Job: take 50 A from a fuse's lower cap to a screw clamp, at no more than 4 A/mm².

Datum: the fuse's axis at the middle of the grip. The axis leans 20°, lower end towards the rail. "Behind" means towards the rail.

- Cap: 14.3 mm diameter, ending 4.2 mm below the datum along the axis. It swings in from behind.
- Fuse sleeve: ends 4 mm above the datum along the axis.
- Spring: a U of 1.8 mm wire. Its back lies 9.5 mm in front of the axis, and its legs press each side inwards with 45 N, 0.8 mm in front of the axis.
- Fuse and carrier reach 6.4 mm below the datum.
- Clamp cage: 11.5 mm wide inside, floor 25.0 behind, from 12.4 to 21.2 below, screw axis 16.8 below. The wire is pressed on from the front.
- Case slots: 10.4 mm wide.

Air is at 40 °C. Quantity: 100,000 a year.

Clip and tail are one stamping of 1.5 mm ETP copper, silver plated, so the current crosses no extra joint.

Two flat jaws stand 14.3 mm apart and run just past the cap's widest line. Their ends flare by 40° to a mouth of 17.6 mm, which leads the cap in. They are 6 mm wide and stay 1.2 mm inside the cap's end. A 1.2 mm slit in each jaw seats the 1.8 mm spring wire, which cannot fall through. The jaws keep 2 × 4.8 × 1.5 = 14.4 mm², 3.5 A/mm².

The tail is 10 mm wide, 3.3 A/mm². It runs down from the clip's back along the lean, turns towards the rail 10 mm below the datum, clear of the fuse, then turns down into the cage. Inside bend radii are 1.2 mm. Two grooves 0.2 mm deep grip the wire; the section there is 13.6 mm², 3.7 A/mm².

The model, in build123d:

```python
"""Lower contact. Origin on the brief's datum; z points down along the fuse's axis, y to the front, square to it."""

from math import cos, radians, sin, tan
from build123d import *

DRAFT = 0.5
SIDE = 13.25
ENDS = SIDES = (1, -1)
PIVOT = (-43.5, -3.5)
TILT = 20
FUSE_Y = 7
CAP_D = 14.3
COPPER, COPPER_R, TAIL_W, JAW_W, JAW_SLOT, SLOT_END = 1.5, 1.2, 10, 6, 1.2, {1: 4.5, -1: 3}
CLIP_Z, CLIP_DEPTH, JAW_PAST, FLARE_L, FLARE = {1: 19.6, -1: -23}, {1: 9.5, -1: 8}, 1.5, 2.3, 40
TAIL_Y, TAIL_RUN, UPPER_KNEE, UPPER_SLOPE = -5.6, 33.5, 12.2, 43
SCREW_Z = 39.5
CAGE_L = 8.8
TAIL_END = SCREW_Z + CAGE_L / 2
SERRATION, SERRATION_PITCH = (7, 0.2, 0.6), 3
CARRIER = Pos(0, *PIVOT) * Rot(X=TILT)
CLIP = {end: CARRIER * Pos(0, FUSE_Y, CLIP_Z[end]) * Rot(X=90 - 90 * end, Y=90 + 90 * end) for end in ENDS}


def polar(length, angle, start=(0, 0)):
    return start[0] + length * cos(radians(angle)), start[1] + length * sin(radians(angle))


def tilted(y, z, swing=0):
    """A point of the carrier in the case's side view."""
    return polar(z, TILT + swing + 90, polar(y, TILT + swing, PIVOT))


def band(points, thickness, radius=0):
    """Edge view of a strip that is bent along points, with that inner radius."""
    with BuildSketch() as sketch:
        with BuildLine():
            FilletPolyline(points, radius=radius + thickness / 2) if radius else Line(points)
        trace(line_width=thickness)
    return sketch.sketch


def prism(view, x0, x1, angle=DRAFT):
    """A side view drawn out from x0 to x1, narrowing by the draft."""
    way = Vector(x1 - x0, 0, 0).normalized()
    with BuildPart() as body:
        with BuildSketch(Plane.YZ.offset(x0)):
            add(view)
        extrude(amount=abs(x1 - x0), dir=way)
    if not angle:
        return body.solids()
    return [s.draft(s.faces().filter_by(Axis.X, reverse=True), Plane((x0, 0, 0), z_dir=way), angle) for s in body.solids()]


def tail_path(end):
    """Middle line of a contact from the back of its clip to the end of its tail."""
    back, y = FUSE_Y + end * (CLIP_DEPTH[end] + COPPER / 2), TAIL_Y + COPPER / 2
    start, tail = tilted(back, CLIP_Z[end] + JAW_W / 2), [(y, end * TAIL_RUN), (y, end * TAIL_END)]
    if end > 0:
        knee = tilted(back, UPPER_KNEE)
        return [start, knee, (knee[0] + (TAIL_RUN - knee[1]) / tan(radians(UPPER_SLOPE)), TAIL_RUN), *tail]
    return [start, (start[0] + (start[1] + TAIL_RUN) * tan(radians(TILT)), -TAIL_RUN), *tail]


def jaw_path(end):
    x = (CAP_D + COPPER) / 2
    return [polar(FLARE_L, FLARE - 90, (x, -JAW_PAST)), (x, -JAW_PAST), (x, CLIP_DEPTH[end] + COPPER / 2)]


end = -1

with BuildPart() as tail:
    add(prism(band(tail_path(end), COPPER, COPPER_R), -TAIL_W / 2, TAIL_W / 2, 0))
    with Locations([(0, TAIL_Y + SERRATION[1] / 2, end * SCREW_Z + i * SERRATION_PITCH / 2) for i in ENDS]):
        Box(*SERRATION, mode=Mode.SUBTRACT)
with BuildPart() as clip:
    with BuildSketch():
        add(band(jaw_path(end) + [(-x, y) for x, y in reversed(jaw_path(end))], COPPER, COPPER_R))
    extrude(amount=JAW_W / 2, both=True)
    with BuildSketch(Plane.YZ):
        SlotCenterPoint((-JAW_PAST, 0), (SLOT_END[end], 0), JAW_SLOT)
    extrude(amount=SIDE, both=True, mode=Mode.SUBTRACT)
    add(CLIP[end].inverse() * tail.part)

result = clip.part
```
